This shaft drives the three plungers of a water pump at 650 rpm, in splashed oil. 600 a year.

Positions are from the middle of its length:
- Rods at -85, 0 and +85 mm, 120° apart, for a 56 mm stroke. Their big ends have a 42 mm bore, are 35.6 mm wide and have 3 mm chamfers at both mouths.
- Two 6309 bearings (45 x 100 x 25), inner faces at ±128.
- Shaft seals for 45 mm, from 164.5 to 172.5 on each side.
- Pulley ends 38 mm in diameter, from 176.75 to 258.25, each with a 10 x 8 x 60 key.
- The shaft goes in endways through a 100 mm bearing bore.

Each rod pushes with 8.6 kN toward the rear, two at a time. A belt pulls with 3 kN at 216, forward or back. Torque is 270 Nm, from either end.

Getting through the 100 mm bore decides the shape. With a 28 mm throw, 41.94 mm pins sweep 98 mm, and the webs are trimmed to 99 mm.

Bending is worst at the middle pin, with two rods pushing and the belt pulling forward: about 960 Nm, which is 132 MPa on the plain pin. That load reverses as the shaft turns, so I use 42CrMo4, forged, hardened and ground, with R3 fillets that the rods' chamfers clear. The pins are 36 mm long and leave the rods 0.4 mm of side play.

The inner webs fill the 49 mm between pins; the outer ones are 19 mm thick. A 55 mm shoulder locates each bearing on a 45.01 mm seat. The seal track beyond is 44.9 mm, so the bearing slides over it freely.

Each keyway is 70 mm long with round ends, which leaves 60 mm straight for the key. Both shaft ends have a centre for turning and grinding, and an M10 thread. The centres are 60° cones, 15 mm wide at the face and so 4.3 mm deep down to the thread. In a 90° cone, a 60° machine centre would bear only on the edge at the thread's mouth.

The part in CadQuery (millimetres):

```python
"""Crankshaft."""

import math
import cadquery as cq

PITCH = 85
THROW = 28
BORES = (-PITCH, 0, PITCH)
PHASES = (30, -90, 150)
PINS = [(THROW * math.cos(math.radians(a)), THROW * math.sin(math.radians(a))) for a in PHASES]  # (u, z) of each crank pin; u is the distance forward, along -y
PIN_D = 41.94
PIN_W = 36
PIN_FILLET = 3
WEB_R = 25
WEB_D = 99
WEB_X = 122
BEARING_D = 45
BEARING_X = 128
JOURNAL = BEARING_D + 0.01
TRACK, TRACK_X = BEARING_D - 0.1, 156  # h11 under the shaft seal, so that the bearing passes over it
SHAFT_END, END_D, END_L, END_TAP, END_CENTRE = 258.25, 38, 81.5, (10, 1.5, 20), 15
KEY_X = 216
KEYWAY = (70, 9.97)
KEYWAY_DEEP = 5
COLLAR_X = SHAFT_END - END_L
SHAFT_OUT = [(55, WEB_X), (55, BEARING_X), (JOURNAL, BEARING_X), (JOURNAL, TRACK_X - 1), (TRACK, TRACK_X), (TRACK, COLLAR_X - 2),
             (43, COLLAR_X), (END_D, COLLAR_X), (END_D, SHAFT_END - 1.5), (END_D - 3, SHAFT_END)]


def turned(outside):
    """A round solid along x, from its (diameter, x) points."""
    points = [(x, d / 2) for d, x in outside] + [(outside[-1][1], 0), (outside[0][1], 0)]
    return cq.Workplane("XY").polyline(points).close().revolve(360, (0, 0, 0), (1, 0, 0))


def tapped(d, pitch, depth):
    """A blind tapped hole below x = 0, with the drilled hole under it."""
    core = round(d - pitch, 1)
    return turned([(core, -depth - 1.6 * pitch), (core, -depth), (d, -depth), (d, 0)])


def link(plane, a, ra, b, rb):
    """Two circles and the band between their common tangents."""
    way = math.atan2(b[1] - a[1], b[0] - a[0])
    turn = math.acos((ra - rb) / math.dist(a, b))

    def on(c, r, angle):
        return c[0] + r * math.cos(angle), c[1] + r * math.sin(angle)

    return (
        plane.moveTo(*on(b, rb, way - turn))
        .threePointArc(on(b, rb, way), on(b, rb, way + turn))
        .lineTo(*on(a, ra, way + turn))
        .threePointArc(on(a, ra, way + math.pi), on(a, ra, way - turn))
        .close()
    )


def webs():
    """The crank webs: from x, to x, and two circles (centre, radius) in (y, z)."""
    centres = [(-u, z) for u, z in PINS]
    a, b = PIN_W / 2, PITCH - PIN_W / 2
    return [(-WEB_X, -PITCH - a, (0, 0), WEB_R + 5, centres[0], WEB_R), (-b, -a, centres[0], WEB_R, centres[1], WEB_R),
            (a, b, centres[1], WEB_R, centres[2], WEB_R), (PITCH + a, WEB_X, centres[2], WEB_R, (0, 0), WEB_R + 5)]


cheek = PIN_D + 2 * PIN_FILLET + 1
pin = (
    turned([(cheek, -PIN_W / 2 - 1), (cheek, -PIN_W / 2), (PIN_D, -PIN_W / 2), (PIN_D, PIN_W / 2), (cheek, PIN_W / 2), (cheek, PIN_W / 2 + 1)])
    .edges(cq.selectors.RadiusNthSelector(0))
    .fillet(PIN_FILLET)
)

shaft = cq.Workplane("XY")
for x0, x1, *circles in webs():
    shaft = shaft.union(link(cq.Workplane("YZ", origin=(x0, 0, 0)), *circles).extrude(x1 - x0))
for x, (u, z) in zip(BORES, PINS):
    shaft = shaft.union(pin.translate((x, -u, z)))
shaft = shaft.intersect(cq.Workplane("YZ").circle(WEB_D / 2).extrude(SHAFT_END, both=True))

# one shaft end, with its tapped centre hole and keyway
keyway = cq.Workplane("XY", origin=(KEY_X, 0, END_D / 2)).slot2D(*KEYWAY).extrude(-KEYWAY_DEEP)
end = (
    turned(SHAFT_OUT)
    .cut(tapped(*END_TAP).translate((SHAFT_END, 0, 0)))
    .cut(turned([(1, (1 - END_CENTRE) / 2 / math.tan(math.radians(30))), (END_CENTRE, 0)]).translate((SHAFT_END, 0, 0)))  # 60° cone, as the machine centre
    .cut(keyway)
)

result = shaft.union(end).union(end.mirror("YZ"))
```
